This upright shaft passes a fan's sweep drive from a worm wheel to a crank gear, and lets the owner disconnect it by pulling a knob. Heights are from the worm wheel's mid-plane.

- Worm wheel: 12.2 mm bore, −5 to +5 mm, about 28 rpm. Notches in its bore take two opposed 4 mm balls with their centres at +2.5 mm. A spring, 3.6 mm outside and 7.3 mm long, pushes them apart.
- Crank gear: 54 teeth, module 0.8, 20°, profile shift −0.3, 26.4 mm away, from −12 to −8 mm.
- Case: a pad at −15.5 mm and a 4 mm pin up to −6 mm.
- Lid: 12.3 mm bore, roof at +12 mm with a 7.2 mm hole. A ledge at +7 mm catches the balls when the spindle is up.
- Knob: seats at +24 mm, 6.7 mm bore.

The lift is 6 mm, and the crank gear must stay engaged throughout. The balls slip at 0.08 N·m plus friction; allow 0.2 N·m. Greased; 200,000 a year.

At a centre distance of 26.4 mm the 54-tooth gear leaves room for 12 teeth. So few would be undercut at 20°, so I shift the profile by +0.3, which also matches the gear's −0.3. The pinion is 8 mm long against a 4 mm gear: lifted by 6 mm, it still overlaps the gear by 1.5 mm and holds the crank still.

Above it a 12 mm body carries the wheel. A 4.25 mm hole runs right across at +2.5 mm for spring and balls, formed by a slide in the mould. The body ends in a shoulder at +6 mm, which meets the lid's roof after exactly 6 mm. A 7 mm stem goes on up to the knob and has a pilot hole for its screw.

A 4.2 mm bore from below runs on the case's pin. I mould the spindle in acetal, which slides well; 0.2 N·m puts about 42 N on the teeth.

CAD program (OpenSCAD, mm):

```openscad
// Spindle.

$fn = 96;

DRAFT = 0.6;
PILOT = 2.4;  // for 2.9 tapping screws
MODULE = 0.8;
PINION_TEETH = 12;
SHIFT = 0.3;
BACKLASH = 0.16;
CASE_FLOOR = -16;
GEAR_Z = -12;
GEAR_FACE = 4;
// the spindle stands on a pad, and its shoulder clears the gear
PINION_FOOT = CASE_FLOOR + 0.5;
PINION_TOP = GEAR_Z + GEAR_FACE + 0.5;
SPINDLE_D = 12;
SPINDLE_SHOULDER = 6;
SPINDLE_TOP = 24;
BALL_D = 4;
BALL_Z = 2.5;
eps = 0.01;


function polar(r, angle) = r * [cos(angle), sin(angle)];

// The radius of a round pin, d across at its start, after length.
function narrowed(d, length, draft = DRAFT) = d / 2 - length * tan(draft);

// Points along the arc from a through b to c.
function arc(a, b, c, steps = 8) =
    let (
        u = b - a,
        v = c - a,
        centre = a + [v.y * (u * u) - u.y * (v * v), u.x * (v * v) - v.x * (u * u)] / (2 * cross(u, v)),
        from = atan2(a.y - centre.y, a.x - centre.x),
        to = atan2(c.y - centre.y, c.x - centre.x),
        sweep = (to - from + 540) % 360 - 180
    )
    [for (i = [0 : steps]) centre + polar(norm(a - centre), from + sweep * i / steps)];

// A solid turned about Z from [radius, z] points.
module turned(profile) {
    rotate_extrude() polygon(profile);
}

// An involute spur gear's outline, with a tooth on +X.
module teeth(count, shift = 0) {
    pitch = MODULE * count / 2;
    base = pitch * cos(20);
    root = pitch - MODULE * (1.25 - shift);
    tip = pitch + MODULE * (1 + shift);
    function involute(r) = tan(acos(base / r)) - acos(base / r) * PI / 180;
    function half(r) = 180 / PI * (
        (MODULE * (PI / 2 + 2 * shift * tan(20)) - BACKLASH / 2) / (2 * pitch)
        + involute(pitch) - involute(max(r, base))
    );
    flank = [root, (max(root, base) + tip) / 2, tip];

    polygon([
        for (k = [0 : count - 1])
            let (
                at = 360 * k / count,
                up = [for (r = flank) polar(r, at - half(r))],
                down = [for (r = flank) polar(r, at + half(r))]
            )
            each concat(arc(up[0], up[1], up[2]), arc(down[2], down[1], down[0]))
    ]);
}

module pinion() {
    translate([0, 0, PINION_FOOT])
        linear_extrude(PINION_TOP - PINION_FOOT + eps)
            teeth(PINION_TEETH, SHIFT);
}

module shaft() {
    turned([
        [0, PINION_TOP],
        [SPINDLE_D / 2, PINION_TOP],
        [narrowed(SPINDLE_D, SPINDLE_SHOULDER - PINION_TOP, 0.7), SPINDLE_SHOULDER],
        [7 / 2, SPINDLE_SHOULDER],
        [narrowed(7, SPINDLE_TOP - SPINDLE_SHOULDER), SPINDLE_TOP],
        [0, SPINDLE_TOP],
    ]);
}

module bore() {
    turned([
        [0, PINION_FOOT - eps],
        [4.2 / 2, PINION_FOOT - eps],
        [narrowed(4.2, -1.2 - PINION_FOOT), -1.2],
        [0, -1.2],
    ]);
}

module pilot() {
    turned([
        [0, SPINDLE_SHOULDER],
        [narrowed(PILOT, SPINDLE_TOP - SPINDLE_SHOULDER), SPINDLE_SHOULDER],
        [PILOT / 2, SPINDLE_TOP + eps],
        [0, SPINDLE_TOP + eps],
    ]);
}

module ball_hole() {
    translate([0, 0, BALL_Z])
        rotate([0, 90, 0])
            cylinder(d = BALL_D + 0.25, h = 2 * SPINDLE_D, center = true);
}

module spindle() {
    difference() {
        union() {
            pinion();
            shaft();
        }
        bore();
        pilot();
        ball_hole();
    }
}

spindle();
```
